An etcher's platen electrode gets 300 W at 13.56 MHz, up to 10 A, through one straight conductor from a coaxial jack below it. Counted down from the blind end of the electrode's socket, which is 8.1 mm wide and 12 mm deep, the jack's 3 mm pin comes in level at 252 mm and reaches 2 mm past the axis, where it must be held firmly yet come free again; an earthed screen with an 18 mm bore surrounds the conductor from 117 mm on and should form a line of about 50 ohms with it, and an earthed plate, fitted last, closes the way at 277 mm. The electrode is of 6061, vacuum brazed and then aged, all this stands in air, and 40 conductors are needed a year.

The screen's bore gives the diameter: 60 x ln(18/8) = 49 ohms, so 8 mm it is, which also fits the socket. I saw the rod from drawn 6061 and braze it in during the electrode's own furnace run; both are aged together.

Aluminium conducts well enough. At this frequency the current keeps to a skin of about 0.03 mm, which makes some 0.015 ohm over the length, or 1.5 W at 10 A.

The rod is 264 mm long and ends 12 mm below the jack's pin. A 3.1 mm cross hole takes the pin. From the foot an M4 thread runs up into that hole, and a screw in it clamps the pin with its tip. It is reached from below before the plate goes on, and undone the same way. Even the screw's head stays 7.5 mm clear of the earthed plate.

The thread's 4 mm bore ends at the cross hole's axis, 12 mm from the foot, so the upper wall of the cross hole backs the pin. A bore that ran on 5 mm past the pin's axis would leave nothing over the screw: the pin ends just where the bore's far wall begins, and the screw would bend it up into the bore. The screw meets the pin 10.5 mm from the foot, which leaves the tap 1.5 mm for its lead, or two threads, so the thread is finished with a bottoming tap.

The part in build123d (millimetres):

```python
"""Feed rod, upright on its own axis; z runs up, and the blind end of the electrode's socket is at z = 142."""

from build123d import *

CUT = Mode.SUBTRACT
WAY = {"+x": (1, 0, 0), "-x": (-1, 0, 0), "+y": (0, 1, 0), "-y": (0, -1, 0), "+z": (0, 0, 1), "-z": (0, 0, -1)}
ACROSS = {"+x": "+y", "-x": "-y", "+y": "-x", "-y": "+x", "+z": "+x", "-z": "+x"}


def point(along, spot, level):
    u, v = spot
    return {"x": (level, u, v), "y": (u, level, v), "z": (u, v, level)}[along[-1]]


def facing(at, way, turn=0):
    """A frame whose z looks along way; its y is up where way is level."""
    return Location(Plane(at, WAY[ACROSS[way]], WAY[way])) * Rot(0, 0, turn)


def extent(pair):
    return pair[1] - pair[0]


SERVICE_R = 33
SOCKET_TOP = 142
FEED_D = 8
FEED_FOOT = -122
FEED_JACK = facing((-SERVICE_R, -28, -110), "-y")
FEED_SCREW_D = 4  # cap screw M4x12; its head stays 1.5 below the foot when the tip meets the pin


def span(size):
    return sorted(size) if isinstance(size, (tuple, list)) else (-size, size)


def across(along, reach):
    return Plane(point(along, (0, 0), span(reach)[0]), WAY["+y" if along == "x" else "+x"], WAY["-y" if along == "y" else "+" + along])


def pull(sketch, along, reach, mode):
    extrude(sketch, extent(span(reach)), dir=WAY["+" + along], mode=mode)


def rods(along, spots, d, reach, mode=Mode.ADD):
    with BuildSketch(across(along, reach)) as outline:
        with Locations(*spots):
            Circle(d / 2)
    pull(outline.sketch, along, reach, mode)


def holes(along, spots, d, reach):
    rods(along, spots, d, reach, CUT)


def disc(d, z, mode=Mode.ADD):
    rods("z", [(0, 0)], d, z, mode)


def bore(d, z):
    disc(d, z, CUT)


with BuildPart() as rod:
    disc(FEED_D, (FEED_FOOT, SOCKET_TOP))
    bore(FEED_SCREW_D, (FEED_FOOT, FEED_JACK.position.Z))  # no further, so that the cross hole's upper wall backs the pin
    holes("y", [(0, FEED_JACK.position.Z)], 3.1, FEED_D)

result = rod.part
```
